A thin formed cover closes the back of a robot's head. It weighs under 0.1 kg and is too thin to be clamped by screws, so a support inside must hold it to the head's frame. Positions are from the head's turning axis, at the height of the screws.

- Cover, 2 mm thick, starting 14 mm behind the axis: inside, about 147 mm wide at that edge and reaching 84 mm behind the axis, rounded; the exact surface is supplied.
- Frame: two lugs, 52 mm either side of the middle, with faces 10 mm behind the axis. M3 screws pass through them into threads beyond.
- The screws come from behind, through 7 mm holes in the cover in line with the lugs.
- A lip of the frame lies against the inside of the cover, up to 20 mm behind the axis, and all along the cover's lower edge, up to 7 mm below the screws' axes. Keep clear of it.
- A technician may pull at the cover.
- Quantity: 100 a year, hidden, indoors.

The support has to follow a doubly curved skin and offer two flat feet 52 mm either side of the middle. Sintered PA12 gives that shape without a tool.

It is a band 12 mm high that runs round the inside of the cover from side to side. Its outer face stands 0.1 mm off the skin for adhesive, so a pull on the cover is spread along the whole band. The band starts 24 mm behind the axis, 4 mm clear of the frame's lip. Its underside lies 6 mm below the screws' axes, about 1 mm clear of the lip along the cover's lower edge, so the band can't grow downward.

Two feet, 12 mm wide, reach forward to the lugs. Each has a 3.4 mm hole through its front 6.5 mm, where the screw's head tightens. Behind that a 7 mm well runs out to the cover's hole and guides the screw and key in. The well leaves 2.5 mm of wall on each side of the 12 mm section. At the middle of the head the band is only about 8 mm deep, since it carries little there.

CAD program (build123d, mm):

```python
"""Head rib. It is bonded into the cover, and takes its two screws. x and y are measured from the head's turning axis, y to the back; z is measured from the ground, so the screws lie at z = 1613."""

import math
from bisect import bisect
from functools import cache
from itertools import accumulate
from build123d import *

CLEAR = {2: 2.4, 2.5: 2.9, 3: 3.4, 4: 4.5, 5: 5.5, 6: 6.6, 8: 9, 10: 11}
FACE_T = 2
BOND = 0.1
FORM_DRAFT = 0.05  # slope of the torso's sides
RIB_T = 12
RIB_FOOT = 6.5
NAPE_SCREWS, NAPE_LUG = ((-52, 1613), (52, 1613)), (4, 10)  # x, z; front and back of the lugs that they pass
HEAD = ((1528, -52, 52, -58, 54, 2.1), (1538, -55, 55, -69, 57, 2.2), (1552, -60, 60, -79, 61, 2.3), (1569, -65, 65, -86, 68, 2.4), (1601, -74, 74, -92, 82, 2.4), (1634, -79, 79, -95, 93, 2.4),
        (1660, -80, 80, -95, 96, 2.4), (1685, -77, 77, -90, 93, 2.4), (1715, -67, 67, -77, 80, 2.3), (1731, -55, 55, -62, 65, 2.2), (1743, -37, 37, -41, 44, 2.1), (1748, -21, 21, -23, 25, 2), (1750, -5, 5, -5, 6, 2))
TORSO = ((1005, -108, 108, -80, 78, 3.2), (1030, -120, 120, -94, 90, 3.3), (1056, -124, 124, -99, 95, 3.4), (1130, -126, 126, -102, 99, 3.4), (1210, -131, 131, -103, 101, 3.3), (1276, -138, 138, -103, 101, 3.1),
         (1309, -144, 144, -102, 100, 2.9), (1326, -154, 154, -101, 99, 2.7), (1343, -170, 170, -99, 97, 2.5), (1387, -185, 185, -93, 92, 2.4), (1420, -179, 179, -84, 85, 2.3), (1448, -162, 162, -73, 75, 2.2),
         (1460, -134, 134, -67, 69, 2.1), (1471, -103, 103, -61, 64, 2.1), (1487, -73, 73, -55, 58, 2.1), (1504, -59, 59, -52, 55, 2), (1520, -54, 54, -52, 54, 2), (1548, -55, 55, -56, 56, 2))
CUT = Mode.SUBTRACT
PLANES = {"x": Plane.YZ, "y": Plane.XZ, "z": Plane.XY}
WAYS = {"+x": (1, 0, 0), "-x": (-1, 0, 0), "+y": (0, 1, 0), "-y": (0, -1, 0), "+z": (0, 0, 1), "-z": (0, 0, -1)}


def closed(corners):
    """A face from corners (way in, middle of the arc or None, way out), joined by lines."""
    edges = []
    for (start, middle, end), following in zip(corners, corners[1:] + corners[:1]):
        if middle is not None:
            edges.append(Edge.make_three_point_arc(start, middle, end))
        if (following[0] - end).length > 1e-6:
            edges.append(Edge.make_line(end, following[0]))
    return Face(Wire(edges))


def figure(*points):
    """A polygon; a third number rounds that corner."""
    spots, corners = [Vector(p[0], p[1]) for p in points], []
    for k, p in enumerate(points):
        here = spots[k]
        if len(p) == 2 or not p[2]:
            corners.append((here, None, here))
            continue
        a, b = (spots[k - 1] - here).normalized(), (spots[(k + 1) % len(spots)] - here).normalized()
        half = math.acos(a.dot(b)) / 2
        corners.append((here + a * (p[2] / math.tan(half)), here + (a + b).normalized() * (p[2] / math.sin(half) - p[2]), here + b * (p[2] / math.tan(half))))
    return closed(corners)


def mirrored(*half):
    """The points of a symmetric outline, from those of its right half."""
    return [*half, *((-p[0], *p[1:]) for p in reversed(half) if p[0])]


def slab(axis, start, end, sketch):
    """The sketch (y, z along x; x, z along y; x, y along z) drawn out between two places on the axis."""
    way = Vector(WAYS["+" + axis])
    return Solid.extrude((PLANES[axis] * sketch).translate(way * start), way * (end - start))


def spot(axis, level, u, v):
    return {"x": (level, u, v), "y": (u, level, v), "z": (u, v, level)}[axis]


def holes(way, level, places, *steps):
    """Holes that go in along `way` from the face at `level`; each step is (diameter, depth from that face)."""
    add([Solid.make_cylinder(d / 2, depth, Plane(spot(way[1], level, *p), z_dir=WAYS[way])) for p in places for d, depth in steps], mode=CUT)


def section(row, draft=0, count=28):
    """Points at even steps round a row (z, x0, x1, y0, y1, n), from the middle of its back; n: 2 an ellipse, 3 full, 5 nearly square. `draft` slopes its sides away from the seam."""
    z, x0, x1, y0, y1, n = row
    turns = [math.tau * k / 720 for k in range(721)]
    reach = [(abs(math.sin(t)) ** n + abs(math.cos(t)) ** n) ** (-1 / n) for t in turns]
    fine = [((x0 + x1) / 2 - (x1 - x0) / 2 * r * math.sin(t), (y0 + y1) / 2 + (y1 - y0) / 2 * r * math.cos(t)) for t, r in zip(turns, reach)]
    fine = [(x * (1 - draft * abs(y) / x1), y) for x, y in fine] if draft else fine
    run = [0, *accumulate(math.dist(a, b) for a, b in zip(fine, fine[1:]))]
    found = [(bisect(run, s := run[-1] * k / count) - 1, s) for k in range(count)]
    return [Vector(*(a + (b - a) * (s - run[i]) / (run[i + 1] - run[i]) for a, b in zip(fine[i], fine[i + 1])), z) for i, s in found]


def even(rows, pace):
    """Rows at even steps, on curves that pass through the given ones and never overshoot them."""
    steps = [math.hypot(b[0] - a[0], max(abs(v - u) for u, v in zip(a[1:5], b[1:5]))) for a, b in zip(rows, rows[1:])]
    rates = [[(v - u) / h for u, v in zip(a, b)] for a, b, h in zip(rows, rows[1:], steps)]
    slopes = [rates[0], *([2 * p * q / (p + q) if p * q > 0 else 0 for p, q in zip(a, b)] for a, b in zip(rates, rates[1:])), rates[-1]]
    out, count = [], max(round(sum(steps) / pace), 8)
    for i in range(count):
        s, k = i * sum(steps) / (count - 1), 0
        while k < len(steps) - 1 and s > steps[k]:
            s, k = s - steps[k], k + 1
        t, h = s / steps[k], steps[k]
        out.append([(1 + 2 * t) * (1 - t) ** 2 * a + t * (1 - t) ** 2 * h * p + t * t * (3 - 2 * t) * b + t * t * (t - 1) * h * q for a, b, p, q in zip(rows[k], rows[k + 1], slopes[k], slopes[k + 1])])
    return out


@cache
def skin(rows, wall=0, pace=18):
    """A smooth solid through rows (z, x0, x1, y0, y1, n), or the room that lies `wall` inside it."""
    grid, wires = [section(row, FORM_DRAFT * (rows is TORSO)) for row in even(rows, pace)], []
    for i, ring in enumerate(grid):
        below, above = grid[max(i - 1, 0)], grid[min(i + 1, len(grid) - 1)]
        points = [p - (ring[(k + 1) % len(ring)] - ring[k - 1]).cross(above[k] - below[k]).normalized() * wall for k, p in enumerate(ring)]
        if i in (0, len(grid) - 1):
            points = [Vector(p.X, p.Y, sum(q.Z for q in points) / len(points)) for p in points]
        wires.append(Wire([Edge.make_spline(points, periodic=True, parameters=list(range(len(points) + 1)))]))
    return Solid.make_loft(wires)


(x, z), face = NAPE_SCREWS[1], NAPE_LUG[1]
with BuildPart() as rib:
    add(skin(HEAD, FACE_T + BOND, 16) & slab("z", z - RIB_T / 2, z + RIB_T / 2, figure(*mirrored((20, 76, 20), (x - 6, 56, 10), (x - 6, face), (x + 6, face), (x + 6, 24, 2), (90, 24), (90, 120)))))
    holes("+y", face, NAPE_SCREWS, (CLEAR[3], RIB_FOOT))
    holes("+y", face + RIB_FOOT, NAPE_SCREWS, (7, 90))

result = rib.part
```
